We need a door for an indoor switch box with live parts inside. It hinges at the bottom, swings 180° and laps round the box's edges. Datum: x from centre, y back from the box's front edge, z up from the hinge axis.

- Box: x ±119, z 4.75 to 285.75.
- Hinges: 5 mm pins at y 17.5, in 20.8 mm gaps at x ±68, between barrels 9.5 mm thick.
- Catch: z 278 to 281. Swung aside, it lies between x -15.5 and 11.5; latched, it hooks over the face as far as x 16.
- Lock support, welded inside: 5.2 mm locating holes at (46, 109.25), (46, 140.25) and (97.5, 140.25).
- Release screw: 10 mm head at (67, 108.25), turned from outside.
- Pawl: rests on the inside at x 113, z 160.
- Earth stud: M4, welded inside at x -10, z 27.25, for the lead that bonds the door to the box.

A 150 N pull at z 269 puts 239 N on the lock support. Yearly need: 3,000.

The door is one piece of 1.5 mm DC01, turret-punched, curled, folded and powder coated. DC01 is soft enough for the hinge curls, whose inside radius is only 2.75 mm. Two 20 mm strips of the lower rim form these knuckles, so the door needs no separate hinge parts.

It measures 244 × 286 mm. A 14 mm rim on all four sides stiffens it and laps the box, with 1.5 mm of clearance at the sides and top. A deeper rim would soon meet the hinge barrels, which are about 1 mm away. The side rims run on to within 0.4 mm of the end rims, which closes the corners without welding.

The top notch runs from x -16 to 12. The swung catch passes through it, and the latched catch overlaps its edge by 4 mm.

Three half-sheared pegs, 5 mm across and 0.7 mm high, place the lock support for welding; there are two more near the right edge. The release screw has an 11 mm hole.

CAD program (build123d, mm):

```python
"""Door. Here y runs back from its outer face, 1.5 mm in front of the box's edge, and z up from 14.75 mm below the hinge axis."""

from itertools import cycle, pairwise
from math import copysign, radians, tan
from build123d import *

def about(width, centre=0):
    return centre - width / 2, centre + width / 2


def both(*points):
    """A right half, completed by its mirror image."""
    return [(-x, y) for x, y in reversed(points)] + list(points)


SHEET = 1.5
PLATE = 2
LEVER = 3
PLAY = 0.25
SPACER = 3
MID = 160
HEIGHT = 278
LOW = MID - HEIGHT / 2
HIGH = MID + HEIGHT / 2
DOOR_X, DOOR_Z, DOOR_MID, RIM = 122, 143, MID + 0.5, 14
KNUCKLE = 2.75
KNUCKLE_W = 20
HINGES = (-68, 68)
HINGE = (19, LOW - SHEET - PLATE - KNUCKLE)
PEGS, SPARE_PEGS, PEG, PEG_H = [(46, 124), (46, 155), (97.5, 155)], [(94, 38), (94, 275)], 5, 0.7
RELEASE = (67, 123)
UNDER_TOP = HIGH - SPACER - PLAY - LEVER


def section(t, points, radii):
    """Bent sheet seen on edge, from the corners and radii of its middle line."""
    ways = [(Vector(b) - Vector(a)).normalized() for a, b in pairwise(points)]
    mitres = [Vector(0, 0, t / 2).cross(a + b) / (1 + a.dot(b)) for a, b in pairwise([ways[0], *ways, ways[-1]])]
    faces = {side: [Vector(p) + side * m for p, m in zip(points, mitres)] for side in (1, -1)}
    with BuildSketch() as sketch:
        with BuildLine():
            for side, (here, *corners, end) in faces.items():
                for corner, (a, b), radius in zip(corners, pairwise(ways), cycle(radii)):
                    reach = (radius - side * copysign(t / 2, a.cross(b).Z)) * tan(radians(a.get_angle(b)) / 2)
                    flat = Line(here, corner - a * reach)
                    here = TangentArc(flat @ 1, corner + b * reach, tangent=a) @ 1
                Line(here, end)
            for k in (0, -1):
                Line(faces[1][k], faces[-1][k])
        make_face()
    return sketch.sketch


def fold(plane, span, t, *points, radii=None):
    """Adds a bent strip that reaches over span, square to the plane; the inside radius is one thickness as a rule."""
    with BuildSketch(plane.offset(span[0])) as sketch:
        add(section(t, points, radii or [1.5 * t]))
    extrude(sketch.sketch, span[1] - span[0], dir=plane.z_dir)


def block(x, y, z, mode=Mode.ADD):
    with Locations((sum(x) / 2, sum(y) / 2, sum(z) / 2)):
        Box(*(abs(b - a) for a, b in (x, y, z)), mode=mode)


def boss(plane, d, span, *points, mode=Mode.ADD):
    with Locations(plane.offset(sum(span) / 2)), Locations(*points or [(0, 0)]):
        Cylinder(d / 2, abs(span[1] - span[0]), mode=mode)


def pierce(plane, d, *points, span=(-400, 400)):
    boss(plane, d, span, *points, mode=Mode.SUBTRACT)


def knuckle(t, width, way):
    """Three quarters of a turn round the hinge pin, from the top toward +y or -y."""
    with BuildPart() as curl:
        boss(Plane.YZ, 2 * (KNUCKLE + t), about(width))
        pierce(Plane.YZ, 2 * KNUCKLE)
        block(about(width), (0, -way * 10), (0, 10), Mode.SUBTRACT)
        block(about(width), (0, -way * 10), (KNUCKLE, KNUCKLE + t))
    return curl.part


x, z, y, bend = DOOR_X - SHEET / 2, DOOR_Z - SHEET / 2, SHEET / 2, 2 * SHEET
low, high = about(2 * z, DOOR_MID)
with BuildPart() as door:
    fold(Plane.XY, about(2 * (DOOR_Z - bend), DOOR_MID), SHEET, *both((x, y), (x, RIM)))
    fold(Plane.YZ, about(2 * (DOOR_X - bend)), SHEET, (RIM, low), (y, low), (y, high), (RIM, high))
    for side in (1, -1):  # the rims run on to close the corners
        block(about(SHEET, side * x), (bend + 1, RIM), about(2 * (DOOR_Z - SHEET - 0.4), DOOR_MID))
        block(about(2 * (DOOR_X - SHEET)), (bend + 1, RIM), about(SHEET, DOOR_MID + side * z))
    with Locations(*[(x, *HINGE) for x in HINGES]):
        add(knuckle(SHEET, KNUCKLE_W, 1))
    block((-16, 12), (0, bend + 0.5), (UNDER_TOP - 1.2, DOOR_MID + DOOR_Z), Mode.SUBTRACT)
    pierce(Plane.XZ, 11, RELEASE)
    boss(Plane.XZ, PEG, (-SHEET - PEG_H, 0), *PEGS, *SPARE_PEGS)
    pierce(Plane.XZ, PEG, *PEGS, *SPARE_PEGS, span=(-PEG_H, 0))

result = door.part
```
